Design the rotor shaft of a 136 N m servo motor. Stations are in mm behind the mounting face.

- Coupling: 42 h6, from -113 to -3, M12 end thread.
- Front bearing: bore 45, 9 to 34, fixed both ways, circlip in front; a seal runs ahead of it on the same 45.
- Rotor core: steel, bore 52.04, 58 to 238, in four packs of 45, with two 8 x 7 x 80 keys in line, each through two packs. An aluminium ring, bore 52 and 6 long, sits at each end.
- Rear bearing: bore 35, 246 to 267.
- Brake hub: bore 30, 297 to 323, key 8 x 7 x 22, circlip behind.
- Dust seal: 15, 329 to 334.
- Encoder: taper 1:10, 11.2 at 338 to 10 at 350, M4 bolt.

The coupling end sees 1764 N radially and 588 N axially; the brake holds 91 N m. Core and rear parts go on from behind. 3,000 a year.

Everything behind the front bearing is fitted from the rear, so the diameters fall away both ways from one collar, 56 mm across, between 34 and 52. The front bearing's inner ring and the first aluminium ring both stop against it.

The core seat is 52.09, which gives the steel core 0.05 of interference. The aluminium rings get 0.09, because they loosen as they warm. Behind it a 44 mm shoulder stops the rear bearing, and a 33 mm neck lets that bearing pass freely to its 35.01 journal.

Bending is worst at the front circlip groove, 42.5 across: 1764 N x 122 mm gives 29 MPa. Peak torque adds about 9 MPa of shear. C45 carries that with ample room for the groove's notch effect.

The shaft is turned from both ends, the three keyways are milled 4 deep, and the journals are ground between centres. The M12 and M4 threads have 60 degree mouths that serve as those centres.

The part in FreeCAD (millimetres):

```python
"""Shaft."""

import math
import FreeCAD as App
import Part
from FreeCAD import Vector

LEAD_IN = 0.5
RING_PRESS = 0.09
PITCH = {2.5: 0.45, 3: 0.5, 4: 0.7, 5: 0.8, 6: 1, 8: 1.25, 10: 1.5, 12: 1.75}
STACK_Z = 58
STACK_L = 180
STACK_END_Z = STACK_Z + STACK_L
CORE_SEAT_D = 52
PACKS = 4
BALANCE_T = 6
CORE_KEY_L = 80
FRONT_BEARING, FRONT_BEARING_Z = (45, 100, 25), 9
REAR_BEARING, REAR_BEARING_Z = (35, 80, 21), 246
DUST_SEAL = (15, 24, 5)
FRONT_CLIP, HUB_CLIP = (42.5, 52, 1.75), (28.6, 36, 1.5)
JOURNAL_FIT, BEARING_FIT = 0.01, 0.02  # k5 under the bearings, which have C3 clearance; play under the brake hub
KEEPER_Z = FRONT_BEARING_Z + FRONT_BEARING[2]
HUB_Z = 297
HUB_L = 26
HUB_BORE = 30
KEY = (8, 7, 22)
KEYWAY_DEPTH = 4
SHAFT_D, SHAFT_OUT, SHAFT_END_L = 41.99, 113, 110  # 42 h6
END_BOLT = 12
END_BOLT_DEPTH = 28
COLLAR_D, SHOULDER_D, NECK_D, HUB_SEAT_END_Z = 56, 44, 33, 327
TAPER_Z, TAPER_L, TAPER_D, TAPER, CENTRE_BOLT_DEPTH = 338, 12, 10, 1 / 10, 13
SHAFT_END_Z = TAPER_Z + TAPER_L


def lean(depth, angle):
    return depth * math.tan(math.radians(angle))


def drilled(size, depth):
    """Depth of the tap drill under a blind thread."""
    return depth + 2 * PITCH[size]


def half_section(*points):
    """Half section through the axis, from (radius, z) points."""
    corners = [Vector(r, 0, z) for r, z in points]
    return Part.Face(Part.makePolygon(corners + corners[:1]))


def annulus(bore, outside, width, z=0):
    base = Vector(0, 0, z)
    return Part.makeCylinder(outside / 2, width, base).cut(Part.makeCylinder(bore / 2, width, base))


def top_plane(height, z=0):
    """A plane that looks up, at a height above the axis; its y runs toward the coupling end."""
    return App.Placement(Vector(0, height, z), App.Rotation(Vector(1, 0, 0), -90))


def front_plane(z):
    """A plane that looks forward, out of the coupling end; its x is the piece's, its y the opposite."""
    return App.Placement(Vector(0, 0, z), App.Rotation(Vector(1, 0, 0), 180))


def tapped_hole(size, depth):
    """A blind thread at its major diameter, over its tap drill; the mouth is at z = 0."""
    core, floor = (size - PITCH[size]) / 2, drilled(size, depth)
    section = half_section((0, 0), (size / 2, 0), (size / 2, -depth), (core, -depth), (core, -floor), (0, -floor - lean(core, 20)))
    return section.revolve(Vector(0, 0, 0), Vector(0, 0, 1), 360)


def slot(length, width, height):
    """A round-ended slot along y, that rises from z = 0."""
    r, y = width / 2, (length - width) / 2
    outline = Part.Wire([
        Part.LineSegment(Vector(r, -y, 0), Vector(r, y, 0)).toShape(),
        Part.Arc(Vector(r, y, 0), Vector(0, y + r, 0), Vector(-r, y, 0)).toShape(),
        Part.LineSegment(Vector(-r, y, 0), Vector(-r, -y, 0)).toShape(),
        Part.Arc(Vector(-r, -y, 0), Vector(0, -y - r, 0), Vector(r, -y, 0)).toShape(),
    ])
    return Part.Face(outline).extrude(Vector(0, 0, height))


PACK_L = STACK_L / PACKS
FRONT_CLIP_Z, HUB_CLIP_Z = FRONT_BEARING_Z - FRONT_CLIP[2], HUB_Z + HUB_L
CLIP_PLAY = 0.1
KEY_Z, CORE_KEY_Z = HUB_Z + HUB_L / 2, (STACK_Z + PACK_L, STACK_END_Z - PACK_L)
KEYWAYS = [(HUB_BORE, KEY_Z, KEY[2]), *[(CORE_SEAT_D, z, CORE_KEY_L) for z in CORE_KEY_Z]]  # seat, middle, length
SHAFT_FRONT = [(SHAFT_D, SHAFT_END_L - SHAFT_OUT, 1), (FRONT_BEARING[0] + JOURNAL_FIT, KEEPER_Z, LEAD_IN), (COLLAR_D, STACK_Z - BALANCE_T, LEAD_IN)]
SHAFT_REAR = [(DUST_SEAL[0], HUB_SEAT_END_Z, 1), (HUB_BORE - BEARING_FIT, HUB_Z, LEAD_IN), (NECK_D, REAR_BEARING_Z + REAR_BEARING[2] + 1, 0.3),
              (REAR_BEARING[0] + JOURNAL_FIT, REAR_BEARING_Z, 0.3), (SHOULDER_D, STACK_END_Z + BALANCE_T + 1, 0.3), (CORE_SEAT_D + RING_PRESS, STACK_Z - BALANCE_T, 1)]


def stepped(steps, z, way):
    """The outline of shaft steps that grow from the station z in that direction."""
    points = []
    for d, end, chamfer_size in steps:
        points += [(d / 2 - chamfer_size, z), (d / 2, z + way * chamfer_size), (d / 2, end)]
        z = end
    return points


SHAFT_FRONT_LINE = stepped(SHAFT_FRONT, -SHAFT_OUT, 1)
SHAFT_REAR_LINE = [(TAPER_D / 2 - 0.3, SHAFT_END_Z), ((TAPER_D + 0.3 * TAPER) / 2, SHAFT_END_Z - 0.3), ((TAPER_D + TAPER_L * TAPER) / 2, TAPER_Z), *stepped(SHAFT_REAR, TAPER_Z, -1)]
CLIP_GROOVES = ((FRONT_CLIP[0], FRONT_CLIP_Z - CLIP_PLAY, FRONT_CLIP[2] + CLIP_PLAY), (HUB_CLIP[0], HUB_CLIP_Z, HUB_CLIP[2] + CLIP_PLAY))
CENTRE_D = {END_BOLT: 14, 4: 5.5}  # 60 degree centres at the mouths of the end threads

section = half_section((0, -SHAFT_OUT), *SHAFT_FRONT_LINE, *SHAFT_REAR_LINE[::-1], (0, SHAFT_END_Z))
shaft = section.revolve(Vector(0, 0, 0), Vector(0, 0, 1), 360)
for d, z, width in CLIP_GROOVES:  # DIN 471
    shaft = shaft.cut(annulus(d, COLLAR_D, width, z))
for plane, size, depth in ((front_plane(-SHAFT_OUT), END_BOLT, END_BOLT_DEPTH), (App.Placement(Vector(0, 0, SHAFT_END_Z), App.Rotation()), 4, CENTRE_BOLT_DEPTH)):
    centre_depth = lean(CENTRE_D[size] / 2, 60)
    centre = Part.makeCone(0, CENTRE_D[size] / 2, centre_depth, Vector(0, 0, -centre_depth))
    for tool in (tapped_hole(size, depth), centre):
        shaft = shaft.cut(tool.transformed(plane.toMatrix()))
for seat, z, length in KEYWAYS:
    keyway = slot(length, KEY[0], KEY[1])
    shaft = shaft.cut(keyway.transformed(top_plane(seat / 2 - KEYWAY_DEPTH, z).toMatrix()))

result = shaft
Part.show(result)
```
